- Job: in a hand-held pipette, join the ejector's head, behind the grip, to the small ring that pushes the disposable tip off its cone.
- Heights run from the cone's end, distances from the cone's axis, all at rest.
- Ring: stainless tube, 7.5 mm outside and 6.0 mm inside, with its top at 15.2 mm.
- Ejector head: a PVDF moulding that holds the arm's top from 116 to 123 mm, inside a 5.8 mm round centred 16.5 mm behind the axis. It must not pull off.
- Tip holder, inside the arm's path: 5.7 mm across at 15 mm, widening evenly to 7.5 mm at 87 mm, then a cup from 88 mm with a rounded lower edge, 13.4 mm across at 89 mm and widening to 14.2 mm at 107 mm.
- Nut: 21 mm across, from 104.5 to 117.2 mm.
- Motion: 6 mm down; the arm comes off downward.
- Load: 30 N on the button, less 5 N for its spring, leaves 25 N.
- Handled bare, wiped with 70% ethanol, autoclaved at 121 °C. Yearly need: 50,000.

The head pushes 16.5 mm behind the tip, so the arm must step round the cup and nut without folding. I blank it from 0.6 mm eighth-hard stainless 304, which stands steam and ethanol, press it into a channel and polish its edges.

- **Section:** the stem is a U, 3.6 mm wide and 2.7 mm deep at the crank. Until the ring leans on the holder, it bends under 25 N × 17 mm = 425 N·mm. A flat strip would see 425 / 0.22 mm³ = 1,900 MPa; the U sees roughly 280 MPa, still to be tested. Soft 304 yields at about 210 MPa, so this could bend the stem for good. I therefore order the sheet eighth-hard: it yields at 380 MPa or more and can still be pressed. Welding softens the foot again, but that sees only about 20 MPa.
- **Foot:** about half-round and 7.5 mm across, so it is laser-welded flush to the ring. It widens to 8.6 mm over 22.5 mm, as the holder thickens upward.
- **Crank:** 30°, starting below the cup. The stem's edges then pass at least 4.6 mm outside the nut.
- **Top:** the head is moulded over the last 7 mm. A notch in each edge, 0.8 mm deep and 2 mm high, fills with plastic and stops the arm pulling out.

The channel stays open along its length, so it lifts off the press tool.

CAD program (CadQuery, mm):

```python
"""Ejector arm, pressed from eighth-hard stainless 304 sheet that yields at 380 MPa or more.

Z = 0 is the ring's top, 15.2 mm above the cone's end; X runs to the rear from the cone's axis.
Only CLIP_Z and ARM_Z are heights above the tip's end, which is 44 mm below the cone's end.
"""

from math import radians, tan
import cadquery as cq

TIP_L = 51
EJECT_X = 16.5
EJECT_GAP = 1.7
ARM_T, ARM_ANGLE, ARM_KNEE, ARM_BENDS, ARM_R, ARM_TAPER, ARM_LEGS = 0.6, 30, 88.5, (18, 14), 4.4, 22.5, 7
SLEEVE_D = 7.5
SLEEVE_H = 6.5
STEM_W = 3.6
STEM_DEPTH = 3.2
STEM_L = 11
SOCKET_L = 7
NOTCH = 0.8
NOTCH_L = 2
CLIP_Z = 160
ARM_Z = TIP_L + EJECT_GAP + SLEEVE_H
ARM_L = CLIP_Z + SOCKET_L - ARM_Z


def outline(*corners):
    """A sketch through corners (u, v), or (u, v, radius) where it is rounded."""
    points = [c[:2] for c in corners]
    sketch = cq.Sketch().polygon([*points, points[0]])
    for u, v, radius in (c for c in corners if len(c) > 2):
        sketch = sketch.reset().vertices(cq.NearestToPointSelector((u, v, 0))).fillet(radius)
    return sketch.reset()


def channel(plane, r, less=0):
    """The arm's U of outside radius r, with its crown at the origin, filled and taken in by less."""
    w, end = r - less, -r - ARM_LEGS
    return (
        cq.Workplane(plane)
        .moveTo(-r, -w)
        .threePointArc((-less, 0), (-r, w))
        .lineTo(end, w)
        .lineTo(end, -w)
        .close()
    )


def arm_form(less=0):
    """The channel carried along the arm's cranked back, from the sleeve up to the stem."""
    stem_r, slope = STEM_W / 2, radians(ARM_ANGLE)
    back, (upper, lower) = EJECT_X + stem_r, [r * tan(slope / 2) for r in ARM_BENDS]
    foot = ARM_KNEE - (back - ARM_R) / tan(slope)

    def at(x, z, r, tilt=0, along=0):
        place = cq.Location((x, 0, z), (0, tilt, 0)) * cq.Location((0, 0, along))
        return channel(cq.Plane(place), r, less)

    def ruled(*sections):
        return cq.Workplane(obj=cq.Solid.makeLoft([s.val() for s in sections], True))

    stem, knee = (back, ARM_KNEE + upper, stem_r), (back, ARM_KNEE, stem_r, ARM_ANGLE, -upper)
    shin, ankle = (ARM_R, foot - lower, ARM_R), (ARM_R, foot, ARM_R, ARM_ANGLE, lower)
    return (
        ruled(at(SLEEVE_D / 2, 0, SLEEVE_D / 2), at(ARM_R, ARM_TAPER, ARM_R), at(*shin))
        .union(at(*shin).revolve(ARM_ANGLE, (ARM_BENDS[1], 0, 0), (ARM_BENDS[1], 1, 0)))
        .union(ruled(at(*ankle), at(*knee)))
        .union(at(*stem).revolve(ARM_ANGLE, (-ARM_BENDS[0], 0, 0), (-ARM_BENDS[0], 1, 0)))
        .union(at(*stem).extrude(ARM_L - ARM_KNEE - upper))
    )


def make_ejector_arm():
    """A pressed channel that widens from the stem to lie along the holder."""
    front, lip = EJECT_X + STEM_W / 2 - STEM_DEPTH, EJECT_X - 0.9
    high, low = [ARM_L - SOCKET_L / 2 + way * NOTCH_L / 2 for way in (1, -1)]
    notch = [(front, high), (front + NOTCH, high, 0.3), (front + NOTCH, low, 0.3), (front, low)]  # in both edges, to key the head
    side = outline((-1, 0), (20, 0), (20, ARM_L), (front, ARM_L), *notch, (front, ARM_L - STEM_L), (lip, ARM_L - STEM_L - 1),
                   (lip, ARM_KNEE + 0.7, 15), (2.1, 65.8, 15), (0.3, 1.2, 3))
    return (
        arm_form()
        .cut(arm_form(ARM_T))
        .intersect(cq.Workplane("XZ").placeSketch(side).extrude(6, both=True))
    )


result = make_ejector_arm()
```
